This part holds up the middle of a thin elastic film while a ring, hung from the film's edge, sinks round it and then snaps up and lifts it off the bench. Measured from the bench and the vertical axis, the film is bonded by a 2.8 mm dot of tape at a height of 6.7 mm, and bends down past the bond's edge. The ring has a 16 mm bore, and its underside moves between 6.7 and 2.2 mm above the bench. At release the film presses down with 70 mN. With the film flat, the assembly's mass centre is about 6.1 mm up, and it must stand on a bench 5° out of level. Each foot later gets 0.05 mm of rubber, included in the height. Every milligram here costs jump height, so keep it under 20 mg. Twenty are needed a year.

Low mass and a level bonding face decide this part. It is one resin print, built with the pad on the platform, so the pad is flat and all the soles end in one layer.

Three legs always stand firm. On an 8 mm circle their nearest tipping edge is 2.0 mm from the axis, which gives atan(2.0/6.1) = 18° before it falls, and they stay well inside the bore. They rise from knees at 1.6 mm, cross at a neck and continue as 0.4 mm braces into the pad.

A third of 70 mN at 4 mm from the neck gives 0.093 N·mm, about 3 MPa in a 0.6 mm square leg with rounded edges. The volume is near 10 mm³, or some 12 mg.

The pad is 3 mm across and 0.3 mm thick. Its top edge is rounded by 0.1 mm so that it can't cut the film, which leaves a flat of exactly 2.8 mm for the tape. That round lies in the first layers on the platform, which cure too wide and can leave a sharp lip instead. So the rim of each print is dressed to 3 mm and to the 0.1 mm round with fine abrasive paper, and checked under a microscope, before the film goes on. The legs end 0.05 mm above the bench, to leave room for the rubber.

The model, in CadQuery:

```python
"""Stand. Three legs that cross at a neck and run on as braces into the hub pad. The bench is at z = 0."""

import math
import cadquery as cq

LEGS = 3
LEG_W = 0.6
LEG_EDGE = 0.2
LEG_SLOPE = 43  # from upright
FOOT_CIRCLE = 8
KNEE_Z = 1.6
FOOT_T = 0.05
NECK_D = 0.8
BRACE_D = 0.4
BRACE_SLOPE = 60  # from upright
HUB_D = 3
HUB_T = 0.3
HUB_EDGE = 0.1  # rounded so that it can't cut the film
STAND_H = 6.7
NECK_Z = KNEE_Z + FOOT_CIRCLE / 2 / math.tan(math.radians(LEG_SLOPE))
BRACE_L = (STAND_H - HUB_T * 2 / 3 - NECK_Z) / math.cos(math.radians(BRACE_SLOPE))


def sloping(x, z, slope):
    """A plane through (x, 0, z) whose normal leans from upright toward -X; its y points to the upper side."""
    lean = math.radians(slope)
    return cq.Plane(origin=(x, 0, z), xDir=(0, -1, 0), normal=(-math.sin(lean), 0, math.cos(lean)))


def leg(skin=0):
    """A bar that stands upright, turns the knee and rises to the neck, under a skin of that thickness. The origin is on the bench."""
    sole = max(FOOT_T - skin, 0)
    path = cq.Workplane("XZ").polyline([(0, sole), (0, KNEE_Z), (-FOOT_CIRCLE / 2, NECK_Z)])
    section = cq.Sketch().rect(LEG_W + 2 * skin, LEG_W + 2 * skin).vertices().fillet(LEG_EDGE + skin)
    return cq.Workplane("XY", origin=(0, 0, sole)).placeSketch(section).sweep(path, transition="right")


bar = leg().translate((FOOT_CIRCLE / 2, 0, 0))
brace = cq.Workplane(sloping(0, NECK_Z, BRACE_SLOPE)).circle(BRACE_D / 2).extrude(BRACE_L)

stand = (
    cq.Workplane("XY", origin=(0, 0, STAND_H))
    .circle(HUB_D / 2)
    .extrude(-HUB_T)
    .edges(">Z")
    .fillet(HUB_EDGE)
)
stand = stand.union(cq.Workplane("XY", origin=(0, 0, NECK_Z)).sphere(NECK_D / 2))
for part in (brace, bar):
    for i in range(LEGS):
        stand = stand.union(part.rotate((0, 0, 0), (0, 0, 1), i * 360 / LEGS))

result = stand
```
